- Closes the rear of a servo motor, carries its rear bearing and houses encoder and connectors. 5,000 a year; hosed down.
- Datum: stack face z = 0, shaft on z. "×4" means repeated every 90°.
- Stack: 110 square, fluted corners; a 99.96 round step enters 3 mm.
- M5 tie screws at (49.5, 30) ×4, reaching z = 17.5, 5 kN each. 5 mm pin at (49.5, −30), 8 deep.
- Winding and board: 96 across, to z = 18.5; clear inside, 60 to z = 15, then 57. Plug headers 8 x 22.5 at radius 37, 165°, and 7.5 x 5 at radius 37.75, 15°, pass rearward.
- Sliding bearing 40 x 12 from z = 13, then a 1.9 mm spring washer; 150 N radial, 70 N axial.
- Rotor: within 59 across to z = 6.5 and 35 to z = 12. Its shaft is 16 across behind the bearing and ends at z = 32.
- Encoder: 50 across, from z = 36. Its arm: M3 at (±6, ±32.5), seat z = 29. Earth: M4 at (21, 34), same height.
- Two M23 receptacles on +x: z = 39, y = ±14.5, seat x = 54, pilot 16.8, M2.5 on a 19.8 square.
- Cover at z = 54: lip 95.9 x 2.5, M3 at (50, 30.5) ×4, gasket inside the screws.

The part needs two deep rooms with a wall between them, so it is die cast in A380 with one core from each end. The wall is 3 mm thick, from z = 22 to 25. It carries the bearing hub and has two windows for the headers.

The 100 mm bore for the step and the 40.02 mm bearing seat decide how the rotor runs. Both are turned in one chucking with the stack face. The bearing slides, and the washer bears on a shoulder at z = 26.9.

The tie threads start behind a clearance bore 7.5 mm deep. A screw that reaches 17.5 mm then engages 10 mm of thread, twice its diameter.

The receptacles face sideways, so their common seat is milled. The wall behind it is thickened to at least 6.7 mm at the screws. Holes drilled about 5.4 mm deep stay blind and let no water in. Arm and earth pads are milled to one height, z = 29, and left bare.

The part in CadQuery (millimetres):

```python
"""Rear housing."""

import math
import cadquery as cq

WIDTH = 110
SHIELD_L, STACK_L, HOUSING_L = 20, 148, 54
FLUTE, LOBE_R, ROOT_R = 35.5, 5.5, 6  # a flute's walls from the middle, and its radii
LOBE = (WIDTH / 2 - LOBE_R, FLUTE - LOBE_R)  # centre of the lobe that a tie screw runs in
COVER_SCREW_AT = (LOBE[0] + 0.5, LOBE[1] + 0.5)
STACK_END = SHIELD_L + STACK_L
STOCK = 0.5  # on faces that are machined
DRAFT_HOUSING = 0.7
DRAFT_IN, DRAFT_DEEP, DRAFT_DEEPEST, DRAFT_STEEP = 2.5, 2, 1.8, 5
CAST_R, SMALL_R = 1.2, 0.8  # inside corners
LEAD_D, TIE_LEAD, DRAFT_LEAD = 3.7, 20, 3.5  # cored leads of holes that are drilled
TIE_LEAD_D, TIE_CLEAR = 5, 7.5  # the tie screws' threads begin behind a clearance bore
LEAD_IN = 0.5
WALL, REAR_WALL = 3.5, 4.2  # side walls at the mouths, from the stack's outline
BAY_R = 2.4
TIE_BOSS_R = 4
COVER_BOSS_R = 4.4
BULKHEAD, BULKHEAD_T = 22, 3  # the housing's bearing wall
REAR_HUB_D, REAR_HUB_FROM, REAR_HUB_TO, REAR_HOLE_D = 48, 12, 30, 20
PAD_D, PAD_TOP = 10, 29  # pads for the torque arm and the earth lug
EARTH_AT = (21, 34)
LIP_BORE = 96
LIP_H = 2.5
LEDGE = 1
LIP_DEPTH = LIP_H + 0.5
TIE_D = 5
TIE_HOLE = 5.5
TIE_TAP = 20
DOWEL_D = 5
DOWEL_DEPTH = 8
COVER_SCREW_D = 3
COVER_TAP = 8
SMALL_D = 3
EARTH_D = 4
SLOTS = 12
HALF_PITCH = 180 / SLOTS
STEP_D, STEP_L = 100, 3  # the round step on the stack's rear end
PHASE_HEADER = (8, 22.5, 11)
PHASE_HEADER_R = 37
PHASE_TURN = 165
SENSOR_HEADER = (7.5, 5, 9)
SENSOR_HEADER_R = 37.75
SENSOR_TURN = HALF_PITCH
WINDOW_PLAY = 1.25
REAR_BEARING = (17, 40, 12)
REAR_AT = 181
FLOAT_PLAY = 0.02
WAVE_H = 1.9
REAR_SEAT_END = REAR_AT + REAR_BEARING[2] + WAVE_H - STACK_END
ARM_SCREWS_R = 32.5
ARM_PITCH = 12
PORT_AT, PORT_PITCH, PORT_HOLE, PORT_SEAT_FROM = 39, 29, 17, 26
PORT_FACE, PORT_INSIDE, PORT_RIB = 54, 47.3, 2.8  # ribs behind the screws keep their holes blind
M23_SCREWS = 19.8
INSERT_BACK = 8
PORT_SCREW_D = 2.5
PORT_TAP = 4.3
PORT_DRILL = 5
PORT_DRILL_D = 2.05


def turned(point, angle):
    c, s = math.cos(math.radians(angle)), math.sin(math.radians(angle))
    return (point[0] * c - point[1] * s, point[0] * s + point[1] * c, *point[2:])


def around(points, count):
    return [turned(p, 360 * k / count) for k in range(count) for p in points]


def mirrored(half):
    return half + [(p[0], -p[1], *p[2:]) for p in reversed(half) if abs(p[1]) > 1e-9]


TIES, COVER_SCREWS = around([LOBE], 4), around([COVER_SCREW_AT], 4)
FREE_LOBES = around([(LOBE[0], -LOBE[1])], 4)
DOWELS = FREE_LOBES[:1]
ARM_PADS = around([(0, ARM_SCREWS_R)], 2)
ARM_SCREWS = around([(side * ARM_PITCH / 2, ARM_SCREWS_R) for side in (1, -1)], 2)
PHASE_AT, SENSOR_AT = turned((PHASE_HEADER_R, 0), PHASE_TURN), turned((SENSOR_HEADER_R, 0), SENSOR_TURN)
PORTS = (PORT_PITCH / 2, -PORT_PITCH / 2)  # power, signal
PORT_SCREWS = around([(M23_SCREWS / 2, M23_SCREWS / 2)], 4)


def outline(path, corners):
    """A closed wire on a workplane from corners (x, y, radius)."""
    spots = [cq.Vector(*c[:2]) for c in corners]
    for k, (spot, (*_, radius)) in enumerate(zip(spots, corners)):
        back, ahead = (spots[k - 1] - spot).normalized(), (spots[(k + 1) % len(spots)] - spot).normalized()
        half = back.getAngle(ahead) / 2
        tangent, crown = radius / math.tan(half), radius / math.sin(half) - radius
        start = spot + back * tangent
        path = path.lineTo(start.x, start.y) if k else path.moveTo(start.x, start.y)
        if radius:
            path = path.threePointArc(spot + (back + ahead).normalized() * crown, spot + ahead * tangent)
    return path.close()


def revolved(points):
    """A half section (radius, z), revolved about z."""
    return cq.Workplane("XZ").polyline(points).close().revolve(360, (0, 0), (0, 1))


def copies(tool, points, plane="XY"):
    """A tool at each of the points on a plane."""
    return cq.Workplane(plane).pushPoints(points).eachpoint(lambda loc: tool.val().moved(loc), True)


def fluted():
    """Corners of the body's outline: a square with four flutes, each between two lobes."""
    half = WIDTH / 2
    return around([(half, FLUTE, LOBE_R), (FLUTE, FLUTE, ROOT_R), (FLUTE, half, LOBE_R)], 4)


def room(wall, bosses, boss_r, ledge=0.0, ports=False):
    """Corners of the room inside a casting: it follows the outline, and leaves a boss in each lobe that takes a screw or dowel."""
    diagonal, corners = 2 * (FLUTE + ROOT_R) - math.sqrt(2) * (ROOT_R + wall + ledge), []
    half, side, a, b = WIDTH / 2 - wall, FLUTE - wall, LOBE[0] - boss_r, LOBE[1] - boss_r
    chord = sum(COVER_SCREW_AT) - math.sqrt(2) * boss_r
    inner, outer, slope = (PORT_PITCH - M23_SCREWS) / 2 + PORT_RIB, (PORT_PITCH + M23_SCREWS) / 2 - PORT_RIB, half - PORT_INSIDE
    ribs = [(PORT_INSIDE, inner, BAY_R), (half, inner + slope, BAY_R), (half, outer - slope, BAY_R), (PORT_INSIDE, outer, BAY_R)]
    for quarter in range(0, 360, 90):
        for way in (-1, 1):
            boss = any(math.dist(p, turned((LOBE[0], way * LOBE[1]), quarter)) < 1 for p in bosses)
            if ports:  # the encoder's room: each boss runs across its corner, and carries the gasket
                x = half if quarter else PORT_INSIDE
                lobe = ([] if quarter else ribs) + ([(x, chord - x, BAY_R), (chord - side, side, BAY_R)] if boss else [(x, side, BAY_R)])
            elif boss:
                lobe = [(half, b, BAY_R), (a, b, side - b - BAY_R - 0.2), (a, side, BAY_R)]
            else:
                lobe = [(half, side, BAY_R)]
            corners += [turned((x, way * y, r), quarter) for x, y, r in (lobe + [(diagonal - side, side, 2 * BAY_R)])[::way]]
    return corners


def oblong(x, y, radius):
    return mirrored([(x / 2, y / 2, radius), (-x / 2, y / 2, radius)])


def drafted(corners, z, height, draft, edge=0.0):
    """A drafted prism on z, from corners that run counter-clockwise; edge rounds its far end."""
    prism = outline(cq.Workplane("XY", origin=(0, 0, z)), corners).extrude(height, taper=draft)
    if edge:
        prism = prism.faces(">Z" if height > 0 else "<Z").edges().fillet(edge)
    return prism


def cone(d, z, height, draft, edge=0.0):
    """A round boss or core pin that tapers away from z."""
    tip = d / 2 - abs(height) * math.tan(math.radians(draft))
    profile = [(0, z, 0), (d / 2, z, 0), (tip, z + height, edge), (0, z + height, 0)]
    return outline(cq.Workplane("XZ"), profile).revolve(360, (0, 0), (0, 1))


def flare(depth, draft):
    return depth * math.tan(math.radians(draft))


def blind_hole(d, depth, drill=None, drill_depth=None, sink=0.3):
    """A hole down from z = 0 with a sunk mouth and the drill's point; a thread is drawn at d above its core drill."""
    drill, drill_depth = drill or d, drill_depth or depth
    core = [(drill / 2, -depth), (drill / 2, -drill_depth)] if drill_depth > depth else []
    point = drill / 2 / math.tan(math.radians(70))
    return revolved([(0, 0), (d / 2 + sink, 0), (d / 2, -sink), (d / 2, -depth), *core, (0, -drill_depth - point)])


def upward(hole):
    return hole.rotate((0, 0, 0), (1, 0, 0), 180)


def dowel_hole():
    return blind_hole(DOWEL_D, DOWEL_DEPTH + 0.5)


def housing_rear_core():
    """The die's core for the encoder's room, drawn to the rear."""
    floor, top = BULKHEAD + BULKHEAD_T, HOUSING_L + STOCK
    arm_pad = drafted(oblong(ARM_PITCH + PAD_D + 1, PAD_D + 1, PAD_D / 2), floor, PAD_TOP + STOCK - floor, 8)
    core = (
        drafted(room(REAR_WALL, COVER_SCREWS, COVER_BOSS_R, LEDGE, ports=True), top, floor - top, DRAFT_DEEPEST, SMALL_R)
        .cut(cone(REAR_HUB_D, floor, REAR_HUB_TO - floor, 20, SMALL_R))
        .cut(cone(PAD_D + 1, floor, PAD_TOP + STOCK - floor, 8).translate((*EARTH_AT, 0)))
        .cut(copies(arm_pad, ARM_PADS))
    )
    feet = core.faces("<Z").val().innerWires()
    return core.newObject([e for foot in feet for e in foot.Edges()]).fillet(SMALL_R)


def housing_front_core():
    """The die's core for the coil heads' room, the bearing seat and the holes in the bearing wall, drawn to the front."""
    high, seat = BULKHEAD - REAR_HUB_FROM, REAR_SEAT_END - STOCK
    core = (
        drafted(room(WALL, TIES + DOWELS, TIE_BOSS_R), -STOCK, BULKHEAD + STOCK, DRAFT_DEEP, CAST_R)
        .cut(cone(REAR_HUB_D + 2 * flare(high, 3), BULKHEAD, -high - STOCK, 3))
        .edges("%CIRCLE")
        .filter(lambda e: e.IsClosed() and abs(e.Center().z - BULKHEAD) < 0.01)
        .fillet(CAST_R)
        .union(cone(REAR_BEARING[1] - 2 * STOCK, REAR_HUB_FROM - STOCK, seat - REAR_HUB_FROM + STOCK, DRAFT_IN, CAST_R))
        .union(cone(REAR_HOLE_D - 2 * STOCK, seat, REAR_HUB_TO - seat, DRAFT_STEEP))
    )
    play = 2 * (WINDOW_PLAY + flare(BULKHEAD_T, DRAFT_STEEP))
    for (deep, wide, _), place, turn in ((PHASE_HEADER, PHASE_AT, PHASE_TURN), (SENSOR_HEADER, SENSOR_AT, SENSOR_TURN)):
        window = drafted(oblong(deep + play, wide + play, 2), BULKHEAD, BULKHEAD_T, DRAFT_STEEP)
        core = core.union(window.rotate((0, 0, 0), (0, 0, 1), turn).translate((*place, 0)))
    return core


def rear_housing_casting():
    return (
        drafted(fluted(), -STOCK, HOUSING_L + 2 * STOCK, DRAFT_HOUSING)
        .cut(housing_front_core())
        .cut(housing_rear_core())
        # cored leads for the drills
        .cut(copies(cone(TIE_LEAD_D, -STOCK, TIE_LEAD, DRAFT_LEAD, SMALL_R), TIES))
        .cut(copies(cone(LEAD_D, -STOCK, DOWEL_DEPTH + 1, DRAFT_LEAD, SMALL_R), DOWELS))
    )


def housing_seat():
    """Half section of the bore for rear bearing, wave washer and shaft."""
    r = (REAR_BEARING[1] + FLOAT_PLAY) / 2
    return [(r + LEAD_IN, REAR_HUB_FROM), (r, REAR_HUB_FROM + LEAD_IN), (r, REAR_SEAT_END), (REAR_HOLE_D / 2, REAR_SEAT_END), (REAR_HOLE_D / 2, REAR_HUB_TO)]


def step_seat():
    """Half section of the bore that centres the housing on the stator's step."""
    r, deep = STEP_D / 2, STEP_L + 0.5
    return [(r + 0.3, 0), (r, LEAD_IN), (r, deep), (r - 2, deep)]


def port_plane(y):
    """The seat of a receptacle: z points out of the housing, x to the rear."""
    return cq.Plane(origin=(PORT_FACE, y, PORT_AT), xDir=(0, 0, 1), normal=(1, 0, 0))


hub = REAR_HUB_D / 2 + 2
face = [(0, -2 * STOCK), (WIDTH, -2 * STOCK), (WIDTH, 0), *step_seat(), (hub, step_seat()[-1][1]), (hub, REAR_HUB_FROM)]
housing = rear_housing_casting().cut(revolved(face + housing_seat() + [(0, REAR_HUB_TO)]))

# land for the gasket
housing = housing.cut(cq.Workplane("XY", origin=(0, 0, HOUSING_L)).circle(WIDTH).extrude(2 * STOCK))
# seat for the cover's lip
housing = housing.cut(cq.Workplane("XY", origin=(0, 0, HOUSING_L - LIP_DEPTH)).circle(LIP_BORE / 2).extrude(LIP_DEPTH))

# bare seats for the earth lug and the torque arm's feet
housing = housing.cut(
    cq.Workplane("XY", origin=(0, 0, PAD_TOP))
    .pushPoints([EARTH_AT])
    .circle(PAD_D / 2 + 0.5)
    .pushPoints(ARM_PADS)
    .slot2D(ARM_PITCH + PAD_D + 1, PAD_D + 1)
    .extrude(2 * STOCK)
)
housing = housing.cut(
    cq.Workplane("XY", origin=(0, 0, BULKHEAD))
    .pushPoints(ARM_SCREWS)
    .circle(SMALL_D / 2)
    .pushPoints([EARTH_AT])
    .circle(EARTH_D / 2)
    .extrude(PAD_TOP - BULKHEAD)
)

housing = (
    housing.cut(copies(upward(blind_hole(TIE_D, TIE_TAP, 4.2, TIE_TAP + 2.5)), TIES))
    .cut(copies(upward(blind_hole(TIE_HOLE, TIE_CLEAR, sink=0.15)), TIES))
    .cut(copies(upward(dowel_hole()), DOWELS))
    .cut(copies(blind_hole(COVER_SCREW_D, COVER_TAP, 2.5, COVER_TAP + 2).translate((0, 0, HOUSING_L)), COVER_SCREWS))
)

# one flat seat for both receptacles
housing = housing.cut(
    cq.Workplane("XY").box(2, WIDTH, HOUSING_L, centered=(False, True, False)).translate((PORT_FACE, 0, PORT_SEAT_FROM))
)
for y in PORTS:
    housing = housing.cut(cq.Workplane(port_plane(y)).circle(PORT_HOLE / 2).extrude(-INSERT_BACK))
    housing = housing.cut(copies(blind_hole(PORT_SCREW_D, PORT_TAP, PORT_DRILL_D, PORT_DRILL, 0.15), PORT_SCREWS, port_plane(y)))

result = housing
```
